- Catches metal vapour from the arc inside a vacuum interrupter, before it reaches the bellows on the moving stem. The same piece shields the seal at the fixed end.
- Both stems offer a 31 mm pilot, 3 mm long, under a 38 mm collar. The cup lies against the collar; on the moving stem the bellows takes the other 2 mm of the pilot.
- Bellows: 42 mm outside, 44 mm long, on the side away from the contacts. Its end is brazed to the stem and to the cup's floor; its folds must not be touched.
- While the contacts are closed, a floating shield of 66 mm bore reaches round the end of the moving stem's cup that is nearest to them; keep at least 8 mm from this shield.
- The moving stem travels 9 mm, 10,000 times.
- Hard vacuum; about 800 °C once, when the interrupter is sealed.
- 3,600 a year.

Whatever sits in the vacuum must give off little gas and survive the sealing heat, so the cup is 304L stainless, 1 mm thick. It carries no current and hardly any load. Spinning makes such a shallow round cup with a simple former, and the rim is trimmed afterwards.

The 31 mm hole centres it on the pilot, and its 1 mm floor leaves the bellows its 2 mm. The wall is 46 mm inside, which clears the bellows by 2 mm all round. It is 48 mm outside, which leaves 9 mm to the floating shield.

The cup is 14 mm high, so its wall overlaps the first 13 mm of the bellows. The corner is rounded to 2.5 mm outside, since a sharp edge would concentrate the electric field there.

The part in FreeCAD (millimetres):

```python
"""Shield cup. Keeps metal vapour off the bellows, and off the fixed end's seal."""

import FreeCAD as App
import Part
from FreeCAD import Vector

SHIELD_T = 1
BELLOWS_BORE = 31
SHIELD_CUP_LINE, SHIELD_R = [(BELLOWS_BORE / 2, SHIELD_T / 2), (23.5, SHIELD_T / 2), (23.5, 14)], 1.5


def round_bottomed(radius, bottom, top, corner):
    """A cylinder with its lower edge rounded."""
    body = Part.makeCylinder(radius, top - bottom, Vector(0, 0, bottom))
    lower = [e for e in body.Edges if abs(e.CenterOfMass.z - bottom) < 1e-6]
    return body.makeFillet(corner, lower)


(bore_r, floor_z), (wall_r, _), (_, rim_z) = SHIELD_CUP_LINE

outside = round_bottomed(wall_r + SHIELD_T / 2, floor_z - SHIELD_T / 2, rim_z, SHIELD_R + SHIELD_T)
inside = round_bottomed(wall_r - SHIELD_T / 2, floor_z + SHIELD_T / 2, rim_z, SHIELD_R)
bore = Part.makeCylinder(bore_r, rim_z)

cup = outside.cut(inside).cut(bore)

result = cup.removeSplitter()
Part.show(result)
```
